Barrier between the 380 V power path of a meter and the solder side of the board above it. Datum: middle of the base; z from its back.

- Below: terminal tops at z 33, y -35 to -21. Supports at z 33.2. Above: solder ends down to z 34.5; board 138 wide, from y -20.
- Hold-down towers reach up to y -25.8; ribs begin at y 39.
- Passing through: partitions 1.6 thick at x 0, ±17.5, ±33 and -48.5, ending at y -18.7; board bosses 6.2 mm at x ±65.2, y -12.5 and 25, with webs to the outside; corner bosses at ±65.2, 36.2.
- Leads rise at x -46.5, -15.5 and 15.5, y 8, with their plugs, and from terminals at x -56.25, -25.25, 9.75 and 40.75, y -23.
- Test voltage 4 kV AC. 50,000 a year.

Only 1.3 mm lies between the supports and the solder ends, so the barrier has to be a film. PC V0 of 0.5 mm leaves 0.8 mm free above it. At a cautious 15 kV/mm it withstands 7.5 kV, against 4 kV in the test.

The sheet is flat and cut in one stroke on a steel-rule die. It is 138 mm wide and runs from y -25 to 38. That laps the terminals by 4 mm and reaches 5 mm past the board's lower edge, which lengthens the way through air from terminal to solder, except at the lead notches and at the partition slots, which stay open by 0.7 mm on each side of the partition. At these openings the sheet alone does not meet the test: a solder end at the board's edge could stand as little as 1.8 mm from a terminal (1 mm along y and 1.5 mm up), while 4 kV AC, 5.7 kV at its peak, wants about 5.5 mm of air. The board must therefore keep its solder ends and copper at y -15 or higher, 6 mm from the terminals' ends.

Everything that passes through gets its own opening:

- slots of 3 mm for the six partitions;
- notches of 5 mm for the four terminal leads;
- three holes of 9 x 8 mm for the leads with plugs;
- side notches 6.8 mm high round the board bosses, and two cut corners.

The sheet drops over the partitions and the board bosses. The bosses keep it in place within 0.3 mm, and silicone on the supports holds it down.

The model, in build123d:

```python
"""Insulating sheet. x and y run from the middle of the base; z = 0 is the sheet's underside, which lies 33.2 above the base's back."""

from math import copysign
from build123d import *

HEIGHT = 88
CORNER_X, CORNER_Y = 65.2, 36.2
CORNERS = [(i * CORNER_X, j * CORNER_Y) for i in (-1, 1) for j in (-1, 1)]
BOSS_D = 6.2
TERMINAL_PITCH = 15.5
TERMINAL_L = 14
SPREAD = 2  # each half of the terminal row stands this much further off the middle
TERMINAL_X = [(i - 3.5) * TERMINAL_PITCH + copysign(SPREAD, i - 3.5) for i in range(8)]
LINE_X = TERMINAL_X[::2]
PARTITION_X = [(left + right) / 2 for left, right in zip(TERMINAL_X, TERMINAL_X[1:7])]
TERMINAL_Y = -35
TERMINAL_END = TERMINAL_Y + TERMINAL_L
POWER_W = 138
POSTS = [(i * CORNER_X, y) for i in (-1, 1) for y in (-12.5, 25)]
SHEET_T = 0.5
SHEET_Y = (-25, 38)
PHASE_X = (-46.5, -15.5, 15.5)  # each phase's circuit and the hole for its leads
LEAD_HOLE, LEAD_Y, CORNER_NOTCH = (9, 8), 8, 12
CUT = Mode.SUBTRACT


def rise(sketch, height, draft=0, mode=Mode.ADD):
    """Extrudes a level sketch up or down, narrowing by the draft."""
    way, solids = Vector(0, 0, height), []
    for face in sketch.faces():
        solid = Solid.extrude(face, way)
        sides = [side for side in solid.faces() if abs(side.normal_at().Z) < 0.5]
        solids.append(solid.draft(sides, Plane(face.center(), z_dir=way), draft) if draft else solid)
    add(solids, mode=mode)


def pad(size, start, end, at=((0, 0),), r=0, draft=0, mode=Mode.ADD):
    """Rectangles (or circles, for one size) at the given places, extruded from one level to another; a negative draft widens them."""
    with BuildSketch(Plane.XY.offset(start)) as outline:
        with Locations(*at):
            if not isinstance(size, tuple):
                Circle(size / 2)
            elif r:
                RectangleRounded(*size, r)
            else:
                Rectangle(*size)
    rise(outline.sketch, end - start, draft, mode)


def strip(width, ys, start, end, xs=(0,), **options):
    """Pads that run from one y to another."""
    pad((width, abs(ys[1] - ys[0])), start, end, [(x, sum(ys) / 2) for x in xs], **options)


def outward(places, dx, dy=0):
    return [(x + copysign(dx, x), y + copysign(dy, y)) for x, y in places]


def deck(ys, thickness):
    """The outline that the power board and the sheet under it share."""
    strip(POWER_W, ys, 0, thickness, r=1)
    pad((CORNER_NOTCH,) * 2, 0, thickness, CORNERS[1::2], r=1, mode=CUT)
    pad(LEAD_HOLE, 0, thickness, [(x, LEAD_Y) for x in PHASE_X], r=1.5, mode=CUT)


with BuildPart() as sheet:
    deck(SHEET_Y, SHEET_T)
    pad((BOSS_D + 8.6, BOSS_D + 0.6), 0, SHEET_T, outward(POSTS, 4), r=1, mode=CUT)
    strip(3, (-HEIGHT, TERMINAL_END + 2.7), 0, SHEET_T, PARTITION_X, mode=CUT)
    strip(5, (-HEIGHT, TERMINAL_END + 0.5), 0, SHEET_T, LINE_X, r=1, mode=CUT)  # ways for the voltage leads

result = sheet.part
```
